- Holds a field robot's emergency stop button and, beside it, the start button. The stop button is struck from above, perhaps in a hurry and with gloves on.
- Datum: the stop button's axis; x rearward, y outward from the machine.
- Stop button: 16 mm barrel, 30 mm head, 21 mm ring nut underneath.
- Start button: 7 mm thread, at x = 37.
- It bolts to the top of a 15 mm frame rail that lies between y = -47 and -32. The rail's slot takes M3 nuts along y = -39.5. The head of a post's screw, 5.7 mm across, stands on the rail at x = 27.5, y = -39.5, and has to stay clear.
- Allow a blow of 100 N on the button.
- The stop has to stand out against a yellow background, as ISO 13850 asks.
- Sun, rain and rinsing. 20 a year.

A flat plate on top of the rail puts the button where a hand comes down on it. I laser-cut it from 4 mm 5052-H32 and powder-coat it yellow, which gives the red button its background and stands up to the weather.

The blow bends the plate at the rail's outer edge, 32 mm from the button. The plate is 42 mm wide there, so the stress is about 29 MPa (100 N × 32 mm / 112 mm³), far below yield. Two M3 screws, 20 mm apart, hold it in the rail's slot. On the rail the plate ends at x = 18, over 6 mm short of the head of the post's screw.

Beyond the rail the plate widens to 73 mm to take the start button. At 37 mm from the stop it is clear of the 30 mm head, but not of a gloved hand, which is about 100 mm wide and reaches some 50 mm to each side. The stop stands 27 mm above the plate and the start button 8 mm, so a flat hand stays above it, but fingers that curl over the head can press it. As the robot is wired, the start button pulls in the drives' relay past the stop's contact, so a hand on both would keep the machine running. So I ask the control board's designer to wire the start button in series with the stop's contact, so that the stop always wins. The relay holds itself from the drives' supply, so the lead from there to the stop's contact needs a 1 A diode, or a pressed start button would feed the drives past the relay. Each button has its own two leads to the board, so both changes are made there, and the plate stays as it is. The robot mustn't run until the board has both. The holes are 16.2 and 7.2 mm, and both buttons are held by their own nuts. The corners are rounded to 4 mm, since the plate sticks out where people walk.

CAD program (build123d, mm):

```python
"""Stop plate. Holds the stop button, which is struck from above, and the start button beside it."""

from build123d import *

CLEAR = {3: 3.4, 4: 4.5, 5: 5.5, 6: 6.2}
BAR = 15
HALF = BAR / 2
FRAME_Y = 180
INNER_Y, RAIL_Y = FRAME_Y - BAR, FRAME_Y - HALF
MOUNT_T = 4
STOP_X, STOP_Y, START_X, STOP_BOLTS = 395, 212, 432, 10  # on the far top rail


def outline(points, radius=0):
    """A polygon with rounded corners."""
    area = sum(a[0] * b[1] - a[1] * b[0] for a, b in zip(points, points[1:] + points[:1]))
    with BuildSketch() as shape:
        Polygon(*(points if area > 0 else points[::-1]), align=None)
        if radius:
            fillet(shape.vertices(), radius)
    return shape.sketch


def holes_at(places, d):
    with Locations(*places):
        Circle(d / 2, mode=Mode.SUBTRACT)


inner, step_y, tab = INNER_Y - STOP_Y, FRAME_Y + 4 - STOP_Y, STOP_BOLTS + 8
with BuildPart() as plate:
    with BuildSketch():
        add(outline([(-24, inner), (tab, inner), (tab, step_y), (START_X - STOP_X + 12, step_y), (START_X - STOP_X + 12, 24), (-24, 24)], 4))
        holes_at([(0, 0)], 16.2)
        holes_at([(START_X - STOP_X, 0)], 7.2)  # within a hand's reach of the stop, so the start button has to be wired through the stop's contact
        holes_at([(way * STOP_BOLTS, RAIL_Y - STOP_Y) for way in (-1, 1)], CLEAR[3])
    extrude(amount=MOUNT_T)

result = plate.part
```
